Design the plate that carries a belt drive upright on a moving carriage. Datum: the pulley's axis and the plate's pulley-side face.

- Reducer behind the plate: 80 mm square, pilot 60 x 3 mm, four M6 threads on a 70 mm circle, 20 mm shaft. With its motor it weighs 5 kg.
- Pulley: starts 4.5 mm before the face, flanges 65 mm in diameter.
- Two 100 mm idlers, 60 mm either side of the axis and 62.4 mm below it, start 6 mm before the face. Each turns on a pin with a 34 mm foot, held by an M8 bolt that reaches 12.7 mm past the face.
- The carriage's top is 66 mm below the axis. A window in it lets belt and idlers through: it is 226 mm wide from 41 to 3 mm before the face, and 170 mm wide from there back. Its rear edge lies 15 mm behind the face and can square the plate.
- A sheet guard rests on top, 54 mm above the axis.
- Belt force: 1,100 N, either way. Annual need: 200.

The idler bolts sit only 3.6 mm above the carriage's top, so a plate that stopped there would cut through their threads. I let a tongue 140 mm wide dip 18 mm into the window. Shoulders out to 109 mm each side rest on the carriage and take one M8 screw each, 194 mm apart.

The plate is 15 mm thick. That fills the space to the window's rear edge, which squares it, and gives the idler bolts their 12.7 mm of thread.

The reducer centres in a 60 mm bore, 4 mm deep, with a 30 mm hole for the shaft. Its four screws are sunk 6.5 mm, because pulley flange and idlers sweep close over them. Two M4 threads in the top edge hold the guard.

It is milled from 6061-T6 tooling plate on both sides, so bore and threads keep their positions; the shoulder holes follow in a jig.

The model, in FreeCAD:

```python
"""Traverse drive plate, drawn lying down: z points to the pulley, and y is up once the plate stands."""

import math
import FreeCAD as App
import Part
from FreeCAD import Vector

BACK = Vector(0, 1, 0)
UP = Vector(0, 0, 1)


def both(half, about=0):
    return about - half, about + half


def polar(radius, degrees, centre=(0, 0)):
    return centre[0] + radius * math.cos(math.radians(degrees)), centre[1] + radius * math.sin(math.radians(degrees))


def bolt_circle(diameter, z):
    return [Vector(*polar(diameter / 2, angle), z) for angle in range(45, 360, 90)]


CLEARANCE = {3: 3.2, 4: 4.5, 5: 5.5, 6: 6.6, 8: 9, 12: 13.5}
COUNTERBORE = {4: 8.2, 5: 9.5, 6: 11, 8: 14.5}
LEAD_IN = 0.5
RAIL_PAD_T = 5
GUIDE_25 = {"top": 40}
BELT_8M = {"back": 2.6, "idler_d": 100, "anchor": (64, 56, 16)}
BELT_PLANE = 22
FRAME_80 = {"pilot": 60, "circle": 70, "screw": 6, "shaft": 20}
DRIVE_PLATE_T = 15
REDUCER_SINK = 6.5
PILOT_H = 3
SADDLE_T = 20
SADDLE_Z = RAIL_PAD_T + GUIDE_25["top"] + SADDLE_T
SHOULDER_HALF, SHOULDER_H, SHOULDER_SCREW_X = 109, 20, both(97)


def belt_back(belt):
    """Height of a belt's back over the face that its anchors lie on."""
    return belt["anchor"][2] + belt["back"]


TRAVERSE_PULLEY = (359, BELT_PLANE, 66)
TRAVERSE = {"belt": BELT_8M, "size": FRAME_80, "idlers": both(60), "drop": SADDLE_Z + TRAVERSE_PULLEY[2]}
DRIVE_HALF = 82
DRIVE_CROWN = 54
GUARD_SCREWS = [Vector(x, DRIVE_CROWN, -DRIVE_PLATE_T / 2) for x in both(25)]


def holes(points, way, d, depth):
    return [Part.makeCylinder(d / 2, depth, point, way * -1) for point in points]


def screw_holes(points, way, size, thickness, sink=0):
    """Clearance holes through a piece that seats at points, with the heads toward way."""
    tops = [point + way * thickness for point in points]
    tools = holes(tops, way, CLEARANCE[size], thickness)
    if sink:
        tools += holes(tops, way, COUNTERBORE[size], sink)
    return tools


def seat(point, way, d, depth):
    """A bore with a chamfered mouth."""
    mouth = Part.makeCone(d / 2 + LEAD_IN, d / 2 - LEAD_IN, 2 * LEAD_IN, point, way * -1)
    return holes([point], way, d, depth) + [mouth]


def prism(points, span):
    """An outline in x and y, extruded over span along z; a third number rounds that corner."""
    corners = [Vector(point[0], point[1], span[0]) for point in points]
    height = span[1] - span[0]
    solid = Part.Face(Part.makePolygon(corners + corners[:1])).extrude(UP * height)
    for corner, point in zip(corners, points):
        if len(point) > 2:
            middle = corner + UP * (height / 2)
            edges = [e for e in solid.Edges if (e.CenterOfMass - middle).Length < 0.01]
            solid = solid.makeFillet(point[2], edges)
    return solid


def idler_centres(drive):
    y = belt_back(drive["belt"]) + drive["belt"]["idler_d"] / 2 - drive["drop"]
    return [Vector(x, y, 0) for x in drive["idlers"]]


SHOULDER_SCREWS = [Vector(x, -TRAVERSE_PULLEY[2], -DRIVE_PLATE_T / 2) for x in SHOULDER_SCREW_X]


def drive_seat(drive):
    """Pilot bore and screw holes for the reducer, and the idlers' threads."""
    size = drive["size"]
    back = Vector(0, 0, -DRIVE_PLATE_T)
    tools = holes([back], UP * -1, size["shaft"] + 10, DRIVE_PLATE_T)
    tools += seat(back, UP * -1, size["pilot"], PILOT_H + 1)
    tools += screw_holes(bolt_circle(size["circle"], -DRIVE_PLATE_T), UP, size["screw"], DRIVE_PLATE_T, REDUCER_SINK)
    tools += holes(idler_centres(drive), UP, 8, DRIVE_PLATE_T)
    return tools


sole, tongue, bottom = -TRAVERSE_PULLEY[2], 70, -84
side = [(tongue, bottom, 8), (tongue, sole, 7.5), (SHOULDER_HALF, sole), (SHOULDER_HALF, sole + SHOULDER_H), (DRIVE_HALF, sole + SHOULDER_H, 8),
        (DRIVE_HALF, DRIVE_CROWN, 3)]
part = prism(side + [(-x, *rest) for x, *rest in reversed(side)], (-DRIVE_PLATE_T, 0))
tools = drive_seat(TRAVERSE)
tools += screw_holes(SHOULDER_SCREWS, BACK, 8, SHOULDER_H)
tools += holes(GUARD_SCREWS, BACK, 4, 10)
for tool in tools:
    part = part.cut(tool)

result = part.removeSplitter()
Part.show(result)
```
